Two 3.1 kg servo motors drive a robot's wrist by belts, and this plate holds them on the back of the elbow housing, together with the rear bearing of the driven shaft, 37 mm outside and 7 mm wide. From that shaft's centre, the motors belong at (−60, 108) and (−160, 82) mm, each with a 70 mm pilot and four M6 threads on a 90 mm circle, and need 3 mm of travel to tension belts that pull up to about 220 N. The housing offers M6 threads at y −200, −110 and 10, z −49 and 161, and 6 mm pins, a round one at (−50, −50) and a diamond one at (−155, 162); a belt cover is screwed on by M5 at y −242 and 50, z −29 and 141. Yearly need: 400.

The plate must place a bearing closely and two motors loosely. One flat piece can do both: I laser-cut 8 mm aluminium 6061-T6 and then finish the close features, threads and edges on a mill.

- The bearing seat is bored to 37.02 mm, so the outer ring can slide as the shaft warms. The 8 mm plate holds the whole 7 mm width.
- Two reamed holes fit the housing's pins and bring that seat in line with the shaft.
- Each motor has a slotted pilot hole and four slots for its screws, all parallel to the line from that motor to the shaft. The screw slots give the 3 mm of travel, and the laser cuts them without further work.
- Four tapped M5 holes take the belt cover.

The plate measures 338 x 230 mm and reaches past both rows of housing screws.

CAD program (build123d, mm):

```python
"""Motor plate. The driven shaft's centre is at y 0, z 105, so each z here is 105 more than in the brief. The plate's face on the housing is at x 135, its face under the belt cover at x 143."""

import math
from typing import NamedTuple
from build123d import *
from build123d.topology import SkipClean

METRIC = {3: (0.5, 3.4, 5.5, 2.5, 6.5), 4: (0.7, 4.5, 7, 3, 8), 5: (0.8, 5.5, 8.5, 4, 10), 6: (1, 6.6, 10, 5, 11), 8: (1.25, 9, 13, 6, 15),
          10: (1.5, 11, 16, 8, 18), 12: (1.75, 13.5, 18, 10, 20), 16: (2, 17.5, 24, 14, 26), 20: (1.5, 20.5)}      # for each thread: pitch, clearance hole, head, hexagon socket, spot face


class Flat(NamedTuple):
    """A milled face: what stands above it within the box is taken off, to the cutter's radius in the corners."""
    name: str
    way: str
    level: float
    box: tuple
    stock: float = 4
    cutter: float = 50


class Bore(NamedTuple):
    """A round seat or recess, opened from the size "rough"; a fit has a lead-in."""
    name: str
    way: str
    level: float
    d: float
    depth: float
    rough: float = 0
    at: tuple = (0, 0)
    fit: bool = False


class Holes(NamedTuple):
    """Drilled holes; kind is "drill", "tap" (d is the thread), "ream", "flat" (a spot face or counterbore) or "dimple" (it ends in the drill's point)."""
    name: str
    way: str
    level: float
    points: list
    d: float
    depth: float
    kind: str = "drill"


class Keyseat(NamedTuple):
    """A keyway in a shaft, sunk to "level"; "ends" are the centres of its round ends."""
    name: str
    way: str
    level: float
    ends: list
    width: float


class Dowels(NamedTuple):
    """Pins, pressed "deep" into the face at "level", which looks toward "way": round ones to ISO 2338, or diamond pins of the same sizes."""
    way: str
    level: float
    points: list
    d: int
    length: int
    deep: float

    def seats(self):
        return Holes("dowel holes", self.way, self.level, self.points, self.d, self.deep, "ream")

    def mates(self, way, level, depth):
        return Holes("dowel holes", way, level, self.points, self.d, depth, "ream")

    def feet(self):
        return [spot(self.way, self.level, *p) * Pos(0, 0, -self.deep) for p in self.points]


class Bolts(NamedTuple):
    """ISO 4762 screws through a thickness "grip" into the face at "level"; their heads look toward "way"."""
    name: str
    way: str
    level: float
    points: list
    m: int
    length: float
    grip: float

    def above(self, height):
        return self.level + (height if self.way[0] == "+" else -height)

    @property
    def back(self):
        return ("-" if self.way[0] == "+" else "+") + self.way[1]

    def tapped(self, more=0):
        return Holes(self.name, self.way, self.level, self.points, self.m, math.ceil(self.length - self.grip + 2 * METRIC[self.m][0]) + more, "tap")

    def clear(self, more=1):
        return Holes(self.name, self.back, self.level, self.points, METRIC[self.m][1], self.grip + more)

    def seats(self, depth, d=None):
        return Holes(self.name, self.way, self.above(self.grip + depth), self.points, d or METRIC[self.m][4], depth, "flat")

    def heads(self):
        return [spot(self.way, self.above(self.grip), *p) for p in self.points]


def polar(r, angle, about=(0, 0)):
    return about[0] + r * math.cos(math.radians(angle)), about[1] + r * math.sin(math.radians(angle))


def ring(d, count, first=0, about=(0, 0)):
    return [polar(d / 2, first + 360 * k / count, about) for k in range(count)]


def grid(us, vs):
    return [(u, v) for u in us for v in vs]


def spot(way, level, u=0, v=0):
    """The place at (u, v) on that level, its z toward "way"."""
    sign = 1 if way[0] == "+" else -1
    at, x_dir, z_dir = {"X": ((level, u, v), (0, 1, 0), (sign, 0, 0)), "Y": ((u, level, v), (1, 0, 0), (0, sign, 0)), "Z": ((u, v, level), (1, 0, 0), (0, 0, sign))}[way[1]]
    return Plane(at, x_dir, z_dir).location


def housing_seat(bearing):
    """H7: the outer ring floats or is bonded, since warm aluminium would let a press fit go."""
    return bearing[1] + 0.02


OFFSET = 105                # height of the driven shaft's centre above the origin
LEAD_IN = 0.8
CASE_BACK = 135
BEND_MOTOR_AT = polar(123.2, 119, (0, OFFSET))
TWIST_MOTOR_AT = polar(180, 153, (0, OFFSET))
MOTOR_PLATE_BOLTS = Bolts("motor plate screws", "+X", CASE_BACK, grid((-200, -110, 10), (56,)) + grid((-200, -110, 10), (266,)), 6, 20, 8)
MOTOR_PLATE_DOWELS = Dowels("+X", CASE_BACK, [(-50, 55), (-155, 267)], 6, 16, 9)      # a round pin near the bearing, and a diamond pin
MOTOR_PLATE_T = 8
BELT_COVER_BOLTS = Bolts("belt cover screws", "+X", CASE_BACK + MOTOR_PLATE_T, grid((-242, 50), (76, 246)), 5, 40, 33)


class Servo(NamedTuple):
    flange: float
    flange_t: float
    pilot: float
    circle: float
    screw: int
    frame: float
    frame_end: float
    brake_end: float
    encoder: float
    encoder_end: float
    shaft: float
    shaft_l: float
    fins: int


WRIST_SERVO = Servo(80, 10, 70, 90, 6, 76, 96, 124, 56, 148, 14, 42, 0)
REAR_BEARING = (25, 37, 7)
KEY_H = 3
MOTOR_PLATE_CUTS = [Bore("bearing seat", "+X", CASE_BACK + MOTOR_PLATE_T, housing_seat(REAR_BEARING), MOTOR_PLATE_T, REAR_BEARING[1] - 3, (0, OFFSET), True),
                    MOTOR_PLATE_DOWELS.mates("+X", CASE_BACK + MOTOR_PLATE_T, MOTOR_PLATE_T + 1), BELT_COVER_BOLTS.tapped()._replace(depth=MOTOR_PLATE_T)]
PLANES = {"X": Plane.YZ, "Y": Plane.XZ, "Z": Plane.XY}


def outline(points=(), circles=(), boxes=(), r=0):
    """A sketch of a polygon, circles (u, v, radius) and boxes (u0, v0, u1, v1) in one, its corners rounded to r."""
    with BuildSketch() as sketch:
        if points:
            turn = sum(a[0] * b[1] - a[1] * b[0] for a, b in zip(points, [*points[1:], points[0]]))
            Polygon(*(points if turn > 0 else points[::-1]), align=None)
        for u, v, radius in circles:
            with Locations((u, v)):
                Circle(radius)
        for u0, v0, u1, v1 in boxes:
            with Locations(((u0 + u1) / 2, (v0 + v1) / 2)):
                Rectangle(u1 - u0, v1 - v0)
        if r:
            fillet([v for v in sketch.vertices() if is_corner(sketch.edges(), Vector(v))], r)
    return sketch.sketch


def slot(a, b, width):
    """A sketch with round ends about the points a and b."""
    with BuildSketch() as sketch:
        with Locations(((a[0] + b[0]) / 2, (a[1] + b[1]) / 2)):
            SlotCenterToCenter(math.dist(a, b), width, rotation=math.degrees(math.atan2(b[1] - a[1], b[0] - a[0])))
    return sketch.sketch


def is_corner(edges, at):
    ways = [e % t for e in edges for t in (0, 1) if ((e @ t) - at).length < 1e-5]
    return len(ways) == 2 and ways[0].cross(ways[1]).length > 0.02


def slab(axis, sketch, start, end, draft=0, edge=0):
    """The sketch drawn along an axis from start to end, with draft, its far edge rounded."""
    way = Vector(*(math.copysign(axis == a, end - start) for a in "XYZ"))
    faces = [Pos(Vector(*(start * (axis == a) for a in "XYZ"))) * PLANES[axis].location * f for f in sketch.faces()]
    with BuildPart() as piece:
        for f in faces:
            extrude(f if f.normal_at().dot(way) > 0 else -f, abs(end - start), taper=draft)
        if edge:
            fillet(piece.faces().sort_by(Axis((0, 0, 0), way))[-1].edges(), edge)
    return piece.part


def turned(axis, profile, at=(0, 0), r=0):
    """A profile of (radius, level) points turned about an axis through "at"; r rounds the corners that are off the axis."""
    with BuildSketch(Plane.XZ) as sketch:
        Polygon(*profile, align=None)
        if r:
            fillet([v for v in sketch.vertices() if v.X > 1e-6], r)
    with BuildPart() as piece:
        revolve(sketch.sketch, Axis.Z)
    return piece.part.moved(spot("+" + axis, 0, *at))


def drill_depth(holes):
    """Depth of the full diameter that the drill leaves."""
    return holes.depth + {"tap": 2 * METRIC.get(holes.d, (1,))[0], "ream": 1}.get(holes.kind, 0)


def cutter_shape(cut):
    """What a feature takes away."""
    if isinstance(cut, Flat):
        top = cut.level + (cut.stock + 1) * (1 if cut.way[0] == "+" else -1)
        narrow = min(cut.box[2] - cut.box[0], cut.box[3] - cut.box[1])
        return [slab(cut.way[1], outline(boxes=[cut.box], r=min(cut.cutter, narrow - 0.1) / 2), cut.level, top)]
    if isinstance(cut, Keyseat):
        return [slab(cut.way[1], slot(*cut.ends, cut.width), cut.level, cut.level + KEY_H * (1 if cut.way[0] == "+" else -1))]
    r = cut.d / 2
    if isinstance(cut, Bore):
        mouth = [(r, -LEAD_IN), (r + LEAD_IN, 0), (0, 0)] if cut.fit else [(r, 0), (0, 0)]
        return [spot(cut.way, cut.level, *cut.at) * turned("Z", [(0, -cut.depth), (r, -cut.depth), *mouth])]
    core = r - METRIC[cut.d][0] / 2 if cut.kind == "tap" else r
    floor = [(0, -drill_depth(cut) - 0.3 * cut.d * (cut.kind == "dimple")), (core, -drill_depth(cut))] + ([(core, -cut.depth), (r, -cut.depth)] if cut.kind == "tap" else [])
    shape = turned("Z", [*floor, (r, 0), (0, 0)])
    return [spot(cut.way, cut.level, *p) * shape for p in cut.points]


def machine(piece, cuts):
    """Takes the features out of the piece that is being built: faces and bores one by one, then spot faces, then holes."""
    part, holes = piece.part, [c for c in cuts if isinstance(c, Holes)]
    lots = [[c] for c in cuts if c not in holes] + [[c for c in holes if c.kind == "flat"], [c for c in holes if c.kind != "flat"]]
    with SkipClean():
        for lot in filter(None, lots):
            part = part.cut(*(shape for cut in lot for shape in cutter_shape(cut)))
    add(part, mode=Mode.REPLACE)


def pierced(shape, *holes):
    """The sketch less round holes (points, diameter) and other sketches."""
    with BuildSketch() as sketch:
        add(shape)
        for hole in holes:
            if isinstance(hole, tuple):
                with Locations(*hole[0]):
                    Circle(hole[1] / 2, mode=Mode.SUBTRACT)
            else:
                add(hole, mode=Mode.SUBTRACT)
    return sketch.sketch


def passing(bolts):
    return bolts.points, METRIC[bolts.m][1]


def motor_plate_blank():
    with BuildSketch() as slots:      # the motors slide to tension their belts
        for at in (BEND_MOTOR_AT, TWIST_MOTOR_AT):
            along = math.degrees(math.atan2(at[1] - OFFSET, at[0]))
            with Locations(at):
                SlotCenterToCenter(4, WRIST_SERVO.pilot + 0.4, rotation=along)
            with Locations(*ring(WRIST_SERVO.circle, 4, 45, at)):
                SlotCenterToCenter(3, 6.6, rotation=along)
    return pierced(outline(boxes=[(-266, 46, 72, 276)], r=16), passing(MOTOR_PLATE_BOLTS), slots.sketch, ([(0, OFFSET)], REAR_BEARING[1] - 3))


blank = motor_plate_blank()
axis = "X"
start = CASE_BACK
end = CASE_BACK + MOTOR_PLATE_T
cuts = MOTOR_PLATE_CUTS

with BuildPart() as piece:
    add(slab(axis, blank, start, end))
    machine(piece, cuts)

result = piece.part
```
